- Closes the end of a core bar in a cable reel, and lets the bar be screwed to the reel's flange.
- The bar is raw steel tube, 28 mm outside with a 2.5 mm wall, cut to 744 mm.
- The flanges' inner faces are 750 mm apart; one plug at each end fills the difference.
- An M10 × 20 screw comes from outside through 2.5 mm of flange.
- If one bar carries all 200 kg of cable, each end passes 1 kN across the screw.
- The cable lies on the bar right up to the flange, so nothing may stand out beyond 28 mm.
- The reel is taken apart now and then.
- Outdoors; 640 a year.

Tube of this size has no metal for an M10 thread, so the plug brings it. I turn it from S235 bar, which welds to the tube without trouble.

A 3 mm lip, 28 mm across, sits on the tube's end. Two lips make up the 6 mm between bar and flanges. Each screw's clamping force stays between its head and the plug's thread; what pushes the flanges together goes from the lips straight into the tube wall. With their welds ground flush with the tube, they can't catch the cable.

Behind the lip a 22.6 mm stem enters the 23 mm bore. The 0.4 mm of play allows for raw tube, and a 1 mm chamfer helps it in. The plug is 25 mm long in all, so the screw finds thread for its full 17.5 mm.

Across an M10 thread of 58 mm², 1 kN is only 17 MPa. The thread runs right through: it is easy to tap, and the closed tube can breathe while it is welded.

The part in FreeCAD (millimetres):

```python
"""Bar plug."""

import FreeCAD as App
import Part
from FreeCAD import Vector

LEAD_IN = 0.5
TUBE_SLIP = 0.4
BAR = (28, 2.5)
PLUG_L = 25
PLUG_LIP = 3


def rims(part, radius, *levels):
    """A round piece's edges of that radius at those heights."""
    return [e for e in part.Edges if isinstance(e.Curve, Part.Circle) and abs(e.Curve.Radius - radius) < 1e-3 and any(abs(e.Curve.Center.z - z) < 1e-3 for z in levels)]


def make_bar_plug():
    stem = (BAR[0] - 2 * BAR[1] - TUBE_SLIP) / 2
    plug = Part.makeCylinder(BAR[0] / 2, PLUG_LIP, Vector(0, 0, -PLUG_LIP))
    plug = plug.fuse(Part.makeCylinder(stem, PLUG_L, Vector(0, 0, -PLUG_L))).removeSplitter()
    plug = plug.makeChamfer(2 * LEAD_IN, rims(plug, stem, -PLUG_L))
    return plug.cut(Part.makeCylinder(10 / 2, PLUG_L + 2, Vector(0, 0, -PLUG_L - 1)))


result = make_bar_plug()
Part.show(result)
```
